- Stand-off that holds a 6 mm panel 74 mm away from a wall. Six per cabinet, 900 a year.
- Four stand on the rear wall and carry the duct panel, at 277 mm either side of the centre line, 130 and 385 mm above the bench. Two stand on the left wall and hold a light cover.
- Each panel has a 4.5 mm hole on the post's axis for an M4 x 16 screw and must come off again. The walls are acrylic, hold gas and may not be pierced.
- Worst load: a shelf on the duct panel reaches out 188 mm and bears 40 N at one end. With 25 N of own weight, one post takes about 24 N across its free end and 28 N of pull.
- A wall runs beside the cover's posts, 18 mm from their axis.
- Humid gas at 40 °C round the four in the duct.

Both gaps are 74 mm, so one post serves all six places. It is sawn from 16 mm acrylic rod, then drilled and tapped in a jig. Acrylic lets the foot be cemented to the wall, which stays unpierced.

The load across the free end bends the post most at its foot. A 16 mm rod has a section modulus of 402 mm³, so the stress is 24 x 74 / 402 = 4.4 MPa, which acrylic bears. The pull of 28 N over 201 mm² adds only 0.1 MPa. The same diameter leaves 10 mm between a cover post and the wall beside it.

The free end has an M4 thread 12 mm deep in a hole drilled to 15 mm. After the 6 mm panel, a 16 mm screw reaches 10 mm into it: two and a half diameters, which suits a thread in plastic, and the screw never touches the bottom. The ends are plain and square.

The model, in FreeCAD:

```python
"""Post."""

import FreeCAD as App
import Part
from FreeCAD import Vector

THIN = 6
REAR = 580
PITCH = {3: 0.5, 4: 0.7, 5: 0.8, 6: 1, 8: 1, 9.73: 0.907, 12: 1.5, 16: 1.5, 20: 1.5}
DUCT_Y = 500
POST_D, POST_L = 16, REAR - DUCT_Y - THIN


def rounds(d, w):
    return Part.makeCylinder(d / 2, w[1] - w[0], Vector(0, 0, w[0]))


def blind(shape, d, face, tap, drill):
    shape = shape.cut(rounds(d, (face - tap, face)))
    return shape.cut(rounds(d - PITCH[d], (face - drill, face)))


p = rounds(POST_D, (0, POST_L))
p = blind(p, 4, POST_L, 12, 15)

result = p.removeSplitter()
Part.show(result)
```
